Design a mount that holds an M18 barrel sensor level above a robot's deck.

1. The sensor clamps itself with its own two nuts, 24 mm across flats (27.7 mm over corners).
2. The deck is 2 mm thick, with rows of 3.2 mm holes at 8.3 mm pitch. Two M3 screws hold the mount; their heads are 6.4 mm wide and 1.9 mm high.
3. Nothing may stand more than 47 mm above the deck.
4. A pupil's hand may push its top edge forwards or backwards with 10 N, with no lasting bend, even when no sensor is fitted.
5. 6,000 are needed a year at low cost, and a dedicated tool is allowed from 5,000.

At 6,000 a year a progressive die is allowed, and it can pierce, trim, bend and cut off a simple angle in one run. The strip is 1.5 mm aluminium 5052, 23 mm wide.

The upright ends in a ring with a 19 mm bore, 1 mm over the barrel. Its axis is 21 mm up, so a nut's corners pass 3.7 mm above the fixing screws' heads. The top comes to 32.5 mm.

The ring's sides are only 2 mm wide. A 10 N push at the top bends them with 115 N mm, about 77 MPa, against a yield near 190.

The foot is 10.4 mm deep and has three holes at the deck's pitch; the outer two take the screws. They lie 2 mm from the bend and would be pulled out of shape by it, so they are drilled afterwards. Two more 3.2 mm holes, 14 mm apart, sit below the ring.

The upright's front face stands 6.6 mm from the holes' centres, so that the screws' heads seat flat: they reach 3.2 mm from the centres, and the bend begins at 3.6 mm, which leaves 0.4 mm. With the upright 1 mm further back, the bend would begin at 2.6 mm, and the heads would overlap it by 0.6 mm.

The model, in CadQuery:

```python
"""Ring bracket. The foot's middle hole is the origin, and the ring faces -Y."""

import math

import cadquery as cq

SHEET = 1.5
BEND_R = 1.5
SENSOR_HOLE = 3.2
ROW_PITCH = 8.3
BRACKET_W = 23
RING_D = 19  # takes an M18 sensor barrel
RING_Z = 21
BRACKET_FACE = 6.6  # from the foot's holes to the front face; the screws' heads clear the bend by 0.4
BRACKET_HEEL = 3.8
BRACKET_CORNER = 2
BRACKET_HOLES_X = 14
BRACKET_HOLES_Z = 9

bend_top = SHEET + BEND_R
bend_y = bend_top - BRACKET_FACE
diagonal = math.sqrt(0.5)

# foot and bend
angle = (
    cq.Workplane("YZ")
    .moveTo(BRACKET_HEEL, 0)
    .lineTo(bend_y, 0)
    .threePointArc(
        (bend_y - bend_top * diagonal, bend_top - bend_top * diagonal),
        (-BRACKET_FACE, bend_top),
    )
    .lineTo(SHEET - BRACKET_FACE, bend_top)
    .threePointArc(
        (bend_y - BEND_R * diagonal, bend_top - BEND_R * diagonal),
        (bend_y, SHEET),
    )
    .lineTo(BRACKET_HEEL, SHEET)
    .close()
    .extrude(BRACKET_W / 2, both=True)
    .edges("|Z")
    .edges(">Y")
    .fillet(BRACKET_CORNER)
)

# upright with the ring
upright = (
    cq.Workplane("XZ")
    .workplane(offset=BRACKET_FACE)
    .moveTo(-BRACKET_W / 2, bend_top)
    .lineTo(BRACKET_W / 2, bend_top)
    .lineTo(BRACKET_W / 2, RING_Z)
    .threePointArc((0, RING_Z + BRACKET_W / 2), (-BRACKET_W / 2, RING_Z))
    .close()
    .pushPoints([(0, RING_Z)])
    .circle(RING_D / 2)
    .pushPoints([(-BRACKET_HOLES_X / 2, BRACKET_HOLES_Z), (BRACKET_HOLES_X / 2, BRACKET_HOLES_Z)])
    .circle(SENSOR_HOLE / 2)
    .extrude(-SHEET)
)

foot_holes = (
    cq.Workplane("XY")
    .rarray(ROW_PITCH, 1, 3, 1)
    .circle(SENSOR_HOLE / 2)
    .extrude(SHEET)
)

result = angle.union(upright).cut(foot_holes)
```
